A spring preloads the front bearing of a propeller motor, and a hard push from the propeller has to reach the same bearing. This part sits between them and turns with the shaft. Heights are from the bearing's front face.

- Bearing: the inner ring turns and is 10 mm inside, 13.8 mm outside. The outer ring stands still, flush with it, in a fixed tube of 25.6 mm. So does the shield, 19 mm across and set back 0.3 mm.
- Shaft: 9.992 mm, passing through freely.
- Spring: 11 mm inside, 14.5 mm outside, 50 N, seated at 1.0.
- Rotor cap: a flat stop face at 1.2, from 15.6 to 26.6 mm diameter. It comes down on this part when the push exceeds 50 N, up to 145 N.
- Damp outdoor air.
- 1,500 a year.

The push arrives outside 15.6 mm diameter but may only leave through an inner ring of 13.8 mm. The washer is therefore stepped. A nose 12.5 mm across and 0.2 mm high touches the inner ring, and widens the gap between the 18 mm flange and the standing shield from 0.3 to 0.5 mm.

The flange is wide enough to seat the 14.5 mm spring and to meet the cap's stop face. It is 0.8 mm thick. With 145 N at its very edge it bends with 145 / 39.3 × 2.75 × 6 / 0.8² = 95 MPa, well within 303 stainless, which also stands the damp.

Total thickness is 1.0 mm, which sets both the spring's length and the 0.2 mm gap to the cap. So the washer is turned and parted from tube, and its parted face is ground parallel. The bore is 10.1 mm, an easy slide over the shaft.

CAD program (CadQuery, mm):

```python
"""Thrust washer. Its nose touches only the inner ring; its flange seats the spring and stops the cap."""

import cadquery as cq

SHAFT_D = 10
THRUST_D = 18
THRUST_T = 1
THRUST_NOSE_D = 12.5
THRUST_NOSE_L = 0.2
SLIP_BORE = SHAFT_D + 0.1

result = (
    cq.Workplane("XZ")
    .moveTo(SLIP_BORE / 2, 0)
    .lineTo(THRUST_NOSE_D / 2, 0)
    .lineTo(THRUST_NOSE_D / 2 + 2 * THRUST_NOSE_L, THRUST_NOSE_L)
    .lineTo(THRUST_D / 2, THRUST_NOSE_L)
    .lineTo(THRUST_D / 2, THRUST_T)
    .lineTo(SLIP_BORE / 2, THRUST_T)
    .close()
    .revolve(360, (0, 0, 0), (0, 1, 0))
)
```
